- Carries the force of an air piston into a vacuum valve's linkage. Stroke 76.5 mm, 60 a year.
- Datum: the lower pin's axis, valve shut. Heights are upward from it.
- Stem: a 12 mm thick eye, 12 mm in radius, with a 0.5 mm washer on each side, on a 12 mm pin that grips 24 mm. It leans up to 6.7 degrees.
- Bellows ring: 20 mm bore, from 25 to 35 mm. It must be sealed to the shaft and held there. Vacuum lies below it, air above. The bellows' bore is 51 mm.
- Guides: bronze bushes of 20 mm bore, from 115 to 201 mm, with an O-ring at 158 mm that slides on the shaft.
- Piston: a 20 mm socket, 14 mm deep, ending at 212.9 mm, then 18 mm of M16 × 1.5 thread and an 8 mm jam nut. Air must not leak through it.
- Load: 8.8 kN down, 8.3 kN up.
- 1e-8 mbar and 150 °C at the lower end.

The leaning stem decides the material. It pushes sideways with 8.8 × tan 6.7° = 1.03 kN, 115 mm below the guides. At the bush that gives 1,030 × 115 / 781 + 8,800 / 313 = 180 MPa, more than soft 304L should carry. Hardened 17-4PH takes it easily, and its ground surface suits the bushes and sliding seal. The shaft is turned, its fork milled, then hardened and ground.

- **Fork:** a 36 mm head with flats 24 mm apart and a 13.8 mm slot. It passes the 51 mm bellows bore, and its top is the shoulder for the bellows ring.
- **Shank:** 19.96 mm, for 0.04 mm of play.
- **Bellows ring:** an O-ring groove at 30 mm seals it and a circlip groove at 35 mm holds it.
- **Piston end:** the shank's step at 212.9 mm stops the piston. A groove at 207.5 mm seals its socket. The thread relief, 13.6 mm in diameter, sees 8,300 / 145 = 57 MPa.

Over the stroke the sliding seal covers 81 to 158 mm, so it never crosses a groove.

CAD program (build123d, mm):

```python
"""Drive shaft."""

from math import acos, atan2, cos, degrees, hypot, radians, sin
from build123d import *

FLANGE_D = 510
PORT_Z = FLANGE_D / 2
LEAD = 1.5
PLAY = 0.04
EYE_PLAY = 0.4
TOP_Z = PORT_Z + 620
RIM_T = 16
PLATE_T = 20
SEAM_Z = TOP_Z + RIM_T
DECK_Z = SEAM_Z + PLATE_T
DRIVE_X = -124
CYLINDER_Z = 208
SHAFT_D = 20
SOCKET_H = 14
SHAFT_HEAD_D, SHAFT_FOOT, SHAFT_SLOT, SHAFT_HEAD_H = 36, 13, 18, 25  # from the shaft's pin
STEP_LEAD = 1
SHAFT_L = 242
SHAFT_THREAD = 16
RELIEF_D = 13.6
RELIEF_W = 3.15
SHAFT_GROOVE_D, SHAFT_GROOVE_W, SHAFT_SEAL_Z, SHAFT_CLIP_D, SHAFT_CLIP_W = 16.1, 3.15, (30, 207.5), 19, 1.3
TOP_RING_T = 10
PIN_D = 12
EYE_T = 12
FORK = 24
WASHER_T = 0.5
SLOT_W = EYE_T + 2 * (WASHER_T + EYE_PLAY)
PIVOT_DROP = 51
PIVOT_X = -176
CRANK = (58, 22)
PAST_CENTRE = 2  # degrees that the shut lever stands beyond its line with the link
STEM_L = 131
TOGGLE_L = 54
LEAN = 8  # degrees of the shut toggles
LUG_Z = 20
BACK_Z = PORT_Z + TOGGLE_L * sin(radians(LEAN))


def polar(start, length, angle):
    return start[0] + length * cos(radians(angle)), start[1] + length * sin(radians(angle))


def heading(start, end):
    return degrees(atan2(end[1] - start[1], end[0] - start[0]))


PIVOT, LUG = (PIVOT_X, SEAM_Z - PIVOT_DROP), (0, BACK_Z + LUG_Z)
LEVER_ANGLE = heading(PIVOT, LUG) - PAST_CENTRE
KNEE = polar(PIVOT, hypot(*CRANK), LEVER_ANGLE + heading((0, 0), CRANK))
WRIST = polar(KNEE, STEM_L, degrees(acos((DRIVE_X - KNEE[0]) / STEM_L)))
SHAFT_STEP = round(DECK_Z + CYLINDER_Z + SOCKET_H - WRIST[1], 2)  # the piston is screwed home on it
UP = (Align.CENTER, Align.CENTER, Align.MIN)
FROM_AXIS = (Align.MIN, Align.MIN)


def rims(part, d):
    """The circular edges of one diameter."""
    return part.edges().filter_by(GeomType.CIRCLE).filter_by(lambda e: abs(2 * e.radius - d) < 0.001)


def ring(outer, inner, z, height):
    """A ring about the z axis, from z upward."""
    with BuildPart() as turned:
        with BuildSketch(Plane.XZ), Locations((inner / 2, z)):
            Rectangle((outer - inner) / 2, height, align=FROM_AXIS)
        revolve(axis=Axis.Z)
    return turned.part


def fork_slot(depth):
    """The room for an eye in a fork, from below the pin up to depth."""
    with BuildPart() as slot:
        with BuildSketch(Plane.YZ), Locations((0, depth)):
            SlotOverall(depth + FORK, SLOT_W, rotation=90, align=(Align.MAX, Align.CENTER))
        extrude(amount=FORK, both=True)
    return slot.part


with BuildPart() as shaft:
    add(ring(SHAFT_HEAD_D, 0, -SHAFT_FOOT, SHAFT_FOOT + SHAFT_HEAD_H))
    Cylinder((SHAFT_D - PLAY) / 2, SHAFT_STEP, align=UP)
    Cylinder(SHAFT_THREAD / 2, SHAFT_L, align=UP)
    chamfer(rims(shaft, SHAFT_D - PLAY).sort_by(Axis.Z)[-1], STEP_LEAD)
    chamfer(rims(shaft, SHAFT_THREAD).sort_by(Axis.Z)[-1], LEAD)
    add(ring(SHAFT_D, RELIEF_D, SHAFT_STEP, RELIEF_W), mode=Mode.SUBTRACT)
    add(ring(SHAFT_D, SHAFT_CLIP_D, SHAFT_HEAD_H + TOP_RING_T, SHAFT_CLIP_W), mode=Mode.SUBTRACT)
    for z in SHAFT_SEAL_Z:
        add(ring(SHAFT_D, SHAFT_GROOVE_D, z - SHAFT_GROOVE_W / 2, SHAFT_GROOVE_W), mode=Mode.SUBTRACT)
    with Locations((0, 0, 0), (0, (FORK + SLOT_W) / 2, 0), (0, -(FORK + SLOT_W) / 2, 0)):
        add(fork_slot(SHAFT_SLOT), mode=Mode.SUBTRACT)  # the slot and a flat on each side
    with Locations(Plane.XZ):
        Hole(PIN_D / 2)

result = shaft.part
```
